In a delivery drone's fuselage, a cross wall separates each battery bay from the electrical bay and helps to hold two horizontal plates apart. 80 are needed a year.

Datum: centre of the lower plate's upper face; x across, z up.

- The plates are 2.5 mm thick, with 45 mm between them.
- Each plate has two slots for the wall, 16.2 x 3.2 mm, centred at x = ±45.
- Side walls stand with their inner faces at x = ±79.
- Two 8 mm power leads cross the wall's plane near x = ±22, z = 20, and a 2 mm data lead passes between them. All are in place before the wall goes in, from above.
- The leads carry 44.4 V and may chafe; a worn lead must not find a path to the frame through the wall.
- Nothing may stand out beyond the plates' outer faces.
- The battery has its own tray and doesn't load the wall.

The wall must insulate and must drop over leads that are already fitted. I rout it from 3 mm phenolic laminate, which doesn't conduct and enters the 3.2 mm slots with 0.2 mm of play.

It is 157.6 mm wide, leaving 0.2 mm at each side wall, and 45 mm high, so both plates bear on its edges. Two 16 mm tabs above and two below locate it. They stand out 2.3 mm and so end 0.2 mm inside the plates' outer faces. A round relief of 1.6 mm radius at each tab's root lets a round cutter leave the bearing edge straight.

An arch 62 mm wide and 31 mm high is open at the bottom. The leads reach out to x = ±26 and up to z = 24, so they have 5 mm at the sides and 7 mm above. A 14 mm bridge remains over the arch, whose upper corners have 6 mm radii.

CAD program (CadQuery, mm):

```python
"""Bulkhead, drawn flat: x across, y up, z through its thickness; the origin is the wall's centre, 22.5 mm above the lower plate's upper face."""

import cadquery as cq

WEB_T = 3  # these are phenolic laminate
GAP = 45
SIDE_WEB_X = 80.5
CROSS_TABS = (-45, 45)
TAB_W, TAB_H, TAB_PLAY, RELIEF_R = 16, 2.3, 0.2, 1.6
BULKHEAD_ARCH = (62, 31)  # open below, so that it drops over the battery leads


def web_blank(half, tabs, tab_w=TAB_W):
    """An upright web lying flat, with relieved tabs for both plates."""
    y = GAP / 2
    blank = cq.Workplane("XY").moveTo(-half, y)
    for s in (1, -1):  # the upper edge, then the lower one, half a turn round
        for x in tabs:
            left, right = x - tab_w / 2, x + tab_w / 2
            blank = (
                blank.lineTo(s * (left - 2 * RELIEF_R), s * y)
                .threePointArc((s * (left - RELIEF_R), s * (y - RELIEF_R)), (s * left, s * y))
                .lineTo(s * left, s * (y + TAB_H))
                .lineTo(s * right, s * (y + TAB_H))
                .lineTo(s * right, s * y)
                .threePointArc((s * (right + RELIEF_R), s * (y - RELIEF_R)), (s * (right + 2 * RELIEF_R), s * y))
            )
        blank = blank.lineTo(s * half, s * y)
        if s == 1:
            blank = blank.lineTo(half, -y)
    return blank.close()


arch = (
    cq.Workplane("XY")
    .center(0, -GAP / 2)
    .rect(BULKHEAD_ARCH[0], 2 * BULKHEAD_ARCH[1])
    .extrude(WEB_T, both=True)
    .edges("|Z")
    .fillet(6)
)

web = (
    web_blank(SIDE_WEB_X - WEB_T / 2 - TAB_PLAY, CROSS_TABS)
    .extrude(WEB_T / 2, both=True)
    .cut(arch)
)

result = web
```
